The rear castor of a cleaning robot stands under a box-tube post welded to the chassis plate. When the robot reverses against a threshold, the castor is pushed and the post wants to fold. This part braces it from behind.

- Datum: the corner where the post's rear face meets the underside of the plate.
- Post: 40 mm wide, 159 mm long, steel.
- Chassis plate: 5 mm steel, reaching 198 mm aft of the post.
- Load: 800 N fore and aft at the castor's axle, 245 mm below the plate.
- Joined to post and plate without a fixture.
- Splash water.
- 300 a year.

The push makes 800 × 0.245 = 196 N·m at the plate. A triangular web in the post's middle plane carries that best, because it works on edge. At the post it is 100 mm deep and 5 mm thick, with a modulus of 8,333 mm³, so it would see 24 MPa even if it took the whole moment.

The bending fades away from the post, so the lower edge slopes up and the web ends 15 mm deep at 160 mm. That long upper edge spreads the force into the thin chassis plate, and the blunt end gives the weld something to hold.

It is laser-cut from 5 mm S235, the same thickness as the plate it is welded to. A 20 mm tenon on the upper edge, 100 mm from the post, drops into a slot in the chassis plate and sets the web square for welding. The coating follows with the chassis.

The model, in CadQuery:

```python
"""Castor gusset."""

import cadquery as cq

STEEL_T = 5
TENON_L = 20
TENON_H = 4

gusset = (
    cq.Workplane("YZ")
    .polyline([(0, 0), (0, -100), (15, -100), (160, -15), (160, 0)])
    .close()
    .extrude(STEEL_T / 2, both=True)
    .edges(
        cq.selectors.NearestToPointSelector((0, 15, -100))
        + cq.selectors.NearestToPointSelector((0, 160, -15))
    )
    .fillet(5)
)

tenon = cq.Workplane("XY", origin=(0, 100, 0)).box(
    STEEL_T, TENON_L, TENON_H, centered=(True, True, False)
)

result = gusset.union(tenon)
```
